- Tells a motor control that a handle is padlocked. It carries no locking load.
- Datum: front of the bearing bridge; distances forward along the bolt's axis, mm.
- Guides: a hole from 0 to 13, which widens from 3.1 to 3.35, and a 3.3 hole from 24.8 to 29.1.
- The handle's back passes over the bolt's front end at 33.2. When locked, a 4 mm steel pin pushes the bolt back by 3.65.
- Return spring, 4.6 outside and 3.8 inside, stands at 13 and is 10 long at rest. It gives 2 to 4 N.
- If the handle is off, the bolt must stay captive behind the front guide.
- Microswitch plunger, 2 mm thick, crosses the axis at 3.2. Its end stands 0.55 from the axis and may be pressed in by 1.0. It must be free at rest and pressed when locked.
- 20,000 pieces a year.

Only the spring and a small plunger load this bolt, so acetal is strong enough and slides without grease. It is moulded lying down, with the mould's joint along its length, so that both halves of the mould are shallow.

The body is 3 thick and reaches from a point at 4 to the handle's back at 33.2. A 0.9 chamfer on the front end helps parts of the handle ride over it.

The collar is 4.6 across and begins at 23, where it holds the spring at its 10 mm length. Its front face is 0.3 behind the forward guide, which keeps the bolt in when the handle is removed.

The rear point widens from 0.8 to 3 over 1.8. At rest it leaves the plunger out. After 3.65 the full thickness stands beside the plunger and has pressed it by 1.5 - 0.55 = 0.95, just inside the 1.0 allowed.

The model, in FreeCAD:

```python
"""Lock bolt, drawn along Z, which points forward. The front of the bearing bridge is at Z = 55."""

import FreeCAD as App
import Part
from FreeCAD import Vector

WALL = 2
BOLT_SPRING = (4.6, 0.4, 8, 15, 10)
BEARER_Z = 52
BEARER_T = 3
BEARER_FACE = BEARER_Z + BEARER_T
BOSS_Z = 86
HANDLE_BACK = BOSS_Z + WALL + 0.2
LOCK_D = 3
BOLT_GUIDE_Z = 68
BOLT_TIP_Z, BOLT_POINT_L, BOLT_CHAMFER, BOLT_COLLAR_D, BOLT_COLLAR_T = BEARER_FACE + 4, 1.8, 0.9, 4.6, 1.5
BOLT_COLLAR_Z = BOLT_GUIDE_Z + BOLT_SPRING[4]

shank_z = BOLT_TIP_Z + BOLT_POINT_L
bolt = Part.makeCylinder(LOCK_D / 2, HANDLE_BACK - shank_z, Vector(0, 0, shank_z))
bolt = bolt.makeChamfer(BOLT_CHAMFER, [e for e in bolt.Edges if e.BoundBox.ZMin > HANDLE_BACK - 0.01])
point = Part.makeCone(0.4, LOCK_D / 2, BOLT_POINT_L, Vector(0, 0, BOLT_TIP_Z))
collar = Part.makeCylinder(BOLT_COLLAR_D / 2, BOLT_COLLAR_T, Vector(0, 0, BOLT_COLLAR_Z))

result = bolt.multiFuse([point, collar]).removeSplitter()
Part.show(result)
```
